A hollow joint drive in a robot's shoulder has wires through its middle, and they need a lining. It turns with the output, and also carries the output's angle back to an encoder at the rear.

Take the output's face as datum. In front, a cap with a 15.05 mm bore grips the part from 1.5 to 4.5 mm ahead of the face. At the rear, an encoder ring with the same bore sits on it from 91.5 to 98 mm behind. Between them a 16 mm bore spins round it at up to 800 rpm. The only torque is the drag of a small bearing. The wires twist by up to 170° as the arm moves, and their plugs are threaded through one at a time, so leave them all the width you can. Dry inside; 30 a year.

The two 15.05 mm bores set the outside at 15 mm, which leaves 0.5 mm all round to the spinning bore. What I can choose is the wall, and every tenth there costs width for the plugs. Drawn 304 tube of 15 × 0.5 mm gives a 14 mm bore. It is hard enough for wires that rub as they twist, and stiff enough in twist for a drag this small.

It is sawn to 102.5 mm, from the cap's front to the encoder ring's rear face. There are no shoulders or holes: cap and ring are bonded on, and their position sets the length. Both mouths are brushed round, so that the edge of the thin wall doesn't cut the insulation.

The part in build123d (millimetres):

```python
"""Shoulder cable tube, along z. z = 0 is the seat of the reducer's flange; the output's face lies at z = 21 and looks up."""

from typing import NamedTuple
from build123d import *

JOINT_GAP = 0.5  # on each side of a joint's middle plane
SPAR_X = 53


class Motor(NamedTuple):
    """A frameless motor."""
    d: float
    stack: float
    length: float  # over the end windings
    gap_d: float
    bore: float
    rim: float
    torque: float
    grams: tuple  # stack, windings, rotor


class Joint(NamedTuple):
    """A hollow strain wave unit, its motor and the housing that joins them."""
    name: str
    size: int
    ratio: int
    rated: float
    flange: tuple  # diameter, thickness
    bolts: tuple  # radius, count, thread, length
    body: tuple  # diameter, depth below the seat
    face: float  # output face above the seat
    output: tuple  # diameter, bolt radius, count, thread
    shaft: tuple  # diameter, bore, length
    input: tuple  # diameter, bolt radius
    grams: tuple  # housing, output, input
    motor: Motor
    neck: tuple  # diameter, length
    pilot: float
    barrel: float
    back: float  # thickness of the housing's rear wall
    brake: bool
    tube: float  # diameter of the cable tube
    cap: float  # diameter of the output's recess, and of the next link's pilot
    standpipe: float = 0  # how far the tube stands above its cap, out of any water

    @property
    def input_z(self):
        return self.face + 1 - self.shaft[2]

    @property
    def stack_z(self):
        return self.input_z - 2 - self.motor.stack

    @property
    def rear_z(self):
        return self.input_z - MOTOR_ROOM - self.back

    @property
    def reader_z(self):
        return self.rear_z - BRAKE_L * self.brake + PILOT_H

    @property
    def tube_z(self):
        return self.reader_z - READER_L - RING_GAP - RING_T

    @property
    def mouth_z(self):
        return self.face + CAP_H + self.standpipe


MOTOR_ROOM = 18
BRAKE_L = 12
PILOT_H = 1
READER_L = 7
RING_T = 2
RING_GAP = 0.5
TUBE_WALL, CAP_H = 0.5, 4.5
MOTOR_70 = Motor(70, 10, 20, 51, 40, 2, 0.75, (89.2, 102.9, 71.6))
SHOULDER = Joint("Shoulder", 25, 160, 67, (115, 9), (51, 12, 4, 50), (90, 27.5), 21, (76, 28.5, 12, 4), (35, 29, 55.5), (42, 17.75), (1428, 420, 200), MOTOR_70, (110, SPAR_X + JOINT_GAP - 21), 78, 78, 5, True, 15, 40)
UP = (Align.CENTER, Align.CENTER, Align.MIN)


def rod(d, low, high, at=((0, 0),), plane=Plane.XY, mode=Mode.ADD):
    """Cylinders on a plane's points, from low to high along its normal."""
    with Locations(*[plane.location * Pos(*point, low) for point in at]):
        Cylinder(d / 2, high - low, align=UP, mode=mode)


def bore(d, low, high, at=((0, 0),), plane=Plane.XY):
    rod(d, low, high, at, plane, Mode.SUBTRACT)


joint = SHOULDER

with BuildPart() as tube:
    rod(joint.tube, joint.tube_z, joint.mouth_z)
    bore(joint.tube - 2 * TUBE_WALL, joint.tube_z, joint.mouth_z)

result = tube.part
```
